- Two of these plates, side by side, form the bell crank that turns a wheel leg's upward push into the stroke of a spring strut.
- All three pins are 8 mm. From the pivot, in the plate's plane (x toward the strut's fixed end, y up): pivot 0, 0; strut eye -13, 100; pushrod ball -95.7, 33.2.
- What sits between the two plates is up to 12 mm wide: a bushed rib at the pivot, the strut's eye and the rod's ball.
- The crank rocks about 12° each way.
- With the leg fully up, the pushrod gives 1.63 kN and the strut 1.68 kN, and the pivot carries 2.16 kN. The pair shares these.
- Works outdoors in mud and rain.
- Eighty plates a year.

The forces all lie in the plane of the three pins, so a flat plate on each side carries them without twisting. I cut both from 4 mm 6061-T6 by laser and ream the holes to 8 mm, since play here would turn into rattle at the wheel.

The pivot is loaded most. The chamfers leave 3 mm of each hole's length to bear on the pin: 2,160 / 2 / (8 × 3) = 45 MPa of bearing pressure, which is low for this alloy.

The outline is the triangle between the pins, grown by 12 mm all round. That leaves 8 mm of metal outside each hole and rounds the corners. I keep the middle solid, so the load runs straight from pin to pin and no arm has to bend.

The holes are chamfered 0.5 mm, so that the pins enter easily. The plate is the same from both faces, so one pattern serves both sides of the crank.

The part in FreeCAD (millimetres):

```python
"""Crank plate."""

import math
import FreeCAD as App
import Part
from FreeCAD import Vector

LINK_LEN = 176
LINK_DROOP = 20
PIVOT_V, PIVOT_Z = 105, (728, 800)
HIP_V = PIVOT_V + LINK_LEN * math.cos(math.radians(LINK_DROOP))
HIP_Z = [z + LINK_LEN * math.sin(math.radians(LINK_DROOP)) for z in PIVOT_Z]
SMALL_PIN_D = 8
LINK_LUG = (110, 8)
PUSHROD_LEN = 134
PUSHROD_LEAN = 21
CRANK_PIVOT = (308, 922)
CRANK_TOP = (295, 1022)
CRANK_T = 4
CRANK_BOSS_R = 12
LEAD = 0.5


def polar(r, angle, centre=(0, 0)):
    return centre[0] + r * math.cos(math.radians(angle)), centre[1] + r * math.sin(math.radians(angle))


def link_lug(swing=0):
    """Where the pushrod meets the upper link."""
    return polar(LINK_LUG[1], 90 + LINK_DROOP + swing, polar(LINK_LUG[0], 180 + LINK_DROOP + swing, (HIP_V, HIP_Z[1])))


CRANK_NOSE = polar(PUSHROD_LEN, 90 - PUSHROD_LEAN, link_lug())


def mouths(shape, *diameters):
    """The edges where bores along z meet the two end faces."""
    return [e for e in shape.Edges
            if isinstance(e.Curve, Part.Circle) and e.isClosed()
            and any(abs(2 * e.Curve.Radius - d) < 0.005 for d in diameters)]


# the crank's pivot is the piece's origin
pins = [Vector(p[0] - CRANK_PIVOT[0], p[1] - CRANK_PIVOT[1], -CRANK_T / 2)
        for p in (CRANK_PIVOT, CRANK_TOP, CRANK_NOSE)]

outline = Part.Face(Part.makePolygon(pins + [pins[0]])).makeOffset2D(CRANK_BOSS_R)
crank = outline.extrude(Vector(0, 0, CRANK_T))
for p in pins:
    crank = crank.cut(Part.makeCylinder(SMALL_PIN_D / 2, CRANK_T, p))
crank = crank.Solids[0]
crank = crank.makeChamfer(LEAD, mouths(crank, SMALL_PIN_D))

result = crank
Part.show(result)
```
